A tool battery slides into the back of a small rover. This part separates that open, muddy bay from the electronics. Coordinates are from the rover's centre on the floor plate: x forward, y left, z up, in mm.

- The battery's dock fills x -136 to -47.3, y -76 to 20, with its corners rounded 3 mm.
- The lid lies at z 48. Its opening ends at x -47 and runs from y -78 to 22.
- From the floor: M4 screws at (-73, 29) and (-73, -85); 3 mm pins, 5 high, at (-112, 27) and (-112, -83).
- The hull's rear walls end at y 26.3 and y -82.3, each with a full-height groove 3.6 wide and 4.3 deep at x -131.
- A circuit board begins at x -38.
- Two 2.6 mm leads and one of 1.2 mm pass to the left at x -56, z 14.5, and must be sealable.
- Loads are knocks from the battery; the dock carries its weight. 100 a year.

Three sides need closing and the fourth stays open for the battery, so the part is a U in plan. In one piece it has no corner seams to leak. I print it in ASA, standing as it is used, without supports.

The walls are 4 mm thick and their inner faces line up with the lid's opening. The corners are rounded 4 mm inside and 8 mm outside, which keeps the thickness even.

A 4 mm wall has no room for an M4 insert or a pin hole. Round posts of 11 mm therefore swell outward at the screws and pins, and the inside stays flat so nothing catches the dock. A tongue at each rear end, 3 mm wide, enters the neighbour's groove and keeps the free ends in line with the hull's rear face.

The leads share one 9 mm hole, which leaves space round them for sealant.

The part in CadQuery (millimetres):

```python
"""Bay wall. The three walls of the battery bay."""

import cadquery as cq

INSERT_HOLE = {2.5: 3.5, 3: 4, 4: 5}
INSERT_L = {2.5: 4, 3: 5, 4: 8}
DOWEL_HOLE, DOWEL_FLOAT, DOWEL_DEPTH = 3.2, 1.4, 6  # hole and slot for the floor's 3 mm pins
LEAD_IN = 0.5
REAR = 136
WALL_H = 48
CORNER_R = 4
POST_D = 11
PARTITION_T = 4
TONGUE_W = 3
TONGUE_L = 4
JOINT_W = 10
BAY_Y = -28
BAY_W = 100
BAY_X = -47
BAY_LEFT, BAY_RIGHT = BAY_Y + BAY_W / 2 + PARTITION_T, BAY_Y - BAY_W / 2 - PARTITION_T
BAY_SCREWS = [(BAY_X - 26, BAY_LEFT + 3), (BAY_X - 26, BAY_RIGHT - 3)]
BAY_DOWELS = [(-112, BAY_LEFT + 1), (-112, BAY_RIGHT - 1)]
TAIL_HOLE = (-9, 16.5)
WAY_D = 9
WAY_Z = 14.5


def span(x0, x1, y0, y1):
    """A block of the wall's height between two corners."""
    return (
        cq.Workplane("XY")
        .moveTo((x0 + x1) / 2, (y0 + y1) / 2)
        .rect(abs(x1 - x0), abs(y1 - y0))
        .extrude(WALL_H)
    )


def tongue():
    """A tongue along y, half of it in its wall; its lower end is pointed, to find the groove."""
    return (
        cq.Workplane("XY")
        .box(TONGUE_W, 2 * TONGUE_L, WALL_H, centered=(True, True, False))
        .faces("<Z")
        .edges()
        .chamfer(1)
    )


outer = span(-REAR, BAY_X + PARTITION_T, BAY_RIGHT, BAY_LEFT).edges("|Z and >X").fillet(CORNER_R + PARTITION_T)
posts = cq.Workplane("XY").pushPoints(BAY_SCREWS + BAY_DOWELS).circle(POST_D / 2).extrude(WALL_H)
inner = (
    span(-REAR, BAY_X, BAY_RIGHT + PARTITION_T, BAY_LEFT - PARTITION_T)
    .edges("|Z and >X")
    .fillet(CORNER_R)
)
bay = outer.union(posts).cut(inner)

for y in (BAY_LEFT, BAY_RIGHT):
    bay = bay.union(tongue().translate((JOINT_W / 2 - REAR, y, 0)))

# Holes for heat-set inserts, with room for melt above them
bay = bay.cut(
    cq.Workplane("XY").pushPoints(BAY_SCREWS).circle(INSERT_HOLE[4] / 2).extrude(INSERT_L[4] + 1.5)
)

# A hole and a slot that points at it, each with a lead-in
hole, slot = BAY_DOWELS
bay = bay.cut(cq.Workplane("XY").pushPoints([hole]).circle(DOWEL_HOLE / 2).extrude(DOWEL_DEPTH))
bay = bay.cut(
    cq.Workplane("XY")
    .pushPoints([slot])
    .slot2D(DOWEL_FLOAT + DOWEL_HOLE, DOWEL_HOLE, 90)
    .extrude(DOWEL_DEPTH)
)
for x, y in BAY_DOWELS:
    rim = cq.selectors.BoxSelector(
        (x - DOWEL_HOLE, y - DOWEL_HOLE, -1), (x + DOWEL_HOLE, y + DOWEL_HOLE, 1), boundingbox=True
    )
    bay = bay.edges(rim).chamfer(LEAD_IN)

# Way for the battery's leads
bay = bay.cut(
    cq.Workplane("XZ", origin=(BAY_X + TAIL_HOLE[0], BAY_LEFT, WAY_Z))
    .circle(WAY_D / 2)
    .extrude(PARTITION_T)
)

result = bay
```
